At a robot's elbow, a corrugated cable conduit of 42.5 mm outside diameter has to roll on and off the joint's hub as the elbow swings through 240°, without kinking or slipping sideways. The hub is a cylinder of 102 mm radius that ends in a dome 48 mm high, whose flank rises from the cylinder's edge at 35°. The conduit runs in a plane 43 mm beyond the cylinder's end, comes in along the arm, level with the hub's rear side, and is held there by a split rubber clamp for a 52 mm hole in a 12 mm wall. The hub has two M6 threads, 14 mm inside the cylinder's end, one on the rear side and one at the arm's tip, 90° apart. 60 a year, in a dusty dock.

The conduit needs a curved bed beside the hub, and the hub offers only its cylinder to hold on to. A band, a round channel and a clamp collar in one piece are hard to mould or mill but simple to sinter, so I choose PA12, painted, with walls of 4 mm.

The channel holds the conduit's centre line at 102 mm radius with 1 mm play all round, and sweeps 150°. Its outer side flares up to 145 mm radius, 22 mm beyond the conduit, and guides it back in as it rolls on. The inner side stays low.

At the entry a collar of 65 mm outside has the 52 mm hole in a 12 mm wall, with a wider bore behind for the clamp's own lip. Two bosses take steel sleeves 8 mm long, so that the screws clamp on steel and the nylon can't creep loose.

The model, in FreeCAD:

```python
"""Conduit saddle. x runs toward the arm's tip, z toward its rear. The hub's axis lies at x = 840, z = 0; its cylinder ends at y = -160, and the dome points to -y."""

import math
import FreeCAD as App
import Part
from FreeCAD import Vector

LIMITER = {5: (7, 5.3, 4), 6: (8, 6.4, 8)}  # steel sleeves round the screws of printed pieces

LOWER_ARM = 840
ELBOW_HUB = (102, -108, -160, -208)
CONDUIT_D = 42.5
CONDUIT_HOLE = 52
CONDUIT_WALL = 12
CONDUIT_LIP = 4
SADDLE_R, SADDLE_Y, SADDLE_RIM, SADDLE_T, SADDLE_SWEEP, SADDLE_SCREW_Y, SADDLE_COLLAR = ELBOW_HUB[0], -203, 145, 4, 150, -146, LOWER_ARM - 18
AXES = {"x": Vector(1, 0, 0), "y": Vector(0, 1, 0), "z": Vector(0, 0, 1)}


def spot(axis, point, at):
    u, v = point
    return {"x": Vector(at, u, v), "y": Vector(u, at, v), "z": Vector(u, v, at)}[axis]


def outline(points):
    """A closed outline through (u, v) or (u, v, corner radius)."""
    corners = []
    for before, here, after in zip(points[-1:] + points[:-1], points, points[1:] + points[:1]):
        p = Vector(here[0], here[1], 0)
        back = (Vector(before[0], before[1], 0) - p).normalize()
        on = (Vector(after[0], after[1], 0) - p).normalize()
        radius, half = here[2] if len(here) > 2 else 0, back.getAngle(on) / 2
        reach = radius / math.tan(half)
        middle = p + (back + on).normalize() * (radius / math.sin(half) - radius)
        corners.append((p + back * reach, middle, p + on * reach, radius))
    edges = []
    for here, after in zip(corners, corners[1:] + corners[:1]):
        if here[3]:
            edges.append(Part.Arc(here[0], here[1], here[2]).toShape())
        if (here[2] - after[0]).Length > 1e-6:
            edges.append(Part.LineSegment(here[2], after[0]).toShape())
    return Part.Face(Part.Wire(edges))


def rounds(axis, point, d, start, end):
    return Part.makeCylinder(d / 2, end - start, spot(axis, point, start), AXES[axis])


SADDLE_CUTS = [
    ("z", (LOWER_ARM, SADDLE_SCREW_Y), SADDLE_R),  # saddle's rear screw
    ("x", (SADDLE_SCREW_Y, 0), LOWER_ARM + SADDLE_R)]  # saddle's top screw

inner, outer, top = CONDUIT_D / 2 + 1, CONDUIT_D / 2 + 1 + SADDLE_T, SADDLE_R + SADDLE_T
section = [(SADDLE_R, SADDLE_SCREW_Y + 10), (SADDLE_R, SADDLE_Y + outer), (SADDLE_R - outer, SADDLE_Y + outer, outer - 1),
           (SADDLE_R - outer, SADDLE_Y - outer, outer - 1), (top, SADDLE_Y - outer, 20), (SADDLE_RIM, SADDLE_Y - outer - 6, 1.5),
           (SADDLE_RIM, SADDLE_Y - inner - 6, 1.5), (top, SADDLE_Y - inner, 24), (SADDLE_R - inner, SADDLE_Y - inner, inner - 1),
           (SADDLE_R - inner, SADDLE_Y + inner, inner - 1), (top, SADDLE_Y + inner, 3), (top, SADDLE_SCREW_Y + 10, 2)]
collar, lip = (SADDLE_Y, SADDLE_R), SADDLE_COLLAR + CONDUIT_WALL

# The sweep runs 30 degrees past the rear, then ends flat at the collar
hub = Vector(LOWER_ARM, 0, 0)
profile = outline(section).translated(hub).rotated(hub, AXES["y"], SADDLE_SWEEP - 90)
saddle = profile.revolve(hub, Vector(0, -1, 0), SADDLE_SWEEP + 30)
saddle = saddle.common(Part.makeBox(200, 300, 400, Vector(SADDLE_COLLAR, -300, -200)))

added = [rounds("x", collar, CONDUIT_HOLE + 13, SADDLE_COLLAR, LOWER_ARM + 4)]
drilled = [
    rounds("x", collar, CONDUIT_HOLE, SADDLE_COLLAR, lip),
    rounds("x", collar, CONDUIT_HOLE + 5, lip, lip + CONDUIT_LIP + 0.5),
    rounds("x", collar, 2 * inner + 2, lip, LOWER_ARM + 4)]
for axis, where, start in SADDLE_CUTS:
    added.append(rounds(axis, where, 16, start + 1, start + LIMITER[6][2]))
    drilled.append(rounds(axis, where, LIMITER[6][0] + 0.2, start - 1, start + LIMITER[6][2]))

saddle = saddle.multiFuse(added).removeSplitter()
for hole in drilled:
    saddle = saddle.cut(hole)

result = saddle.removeSplitter()
Part.show(result)
```
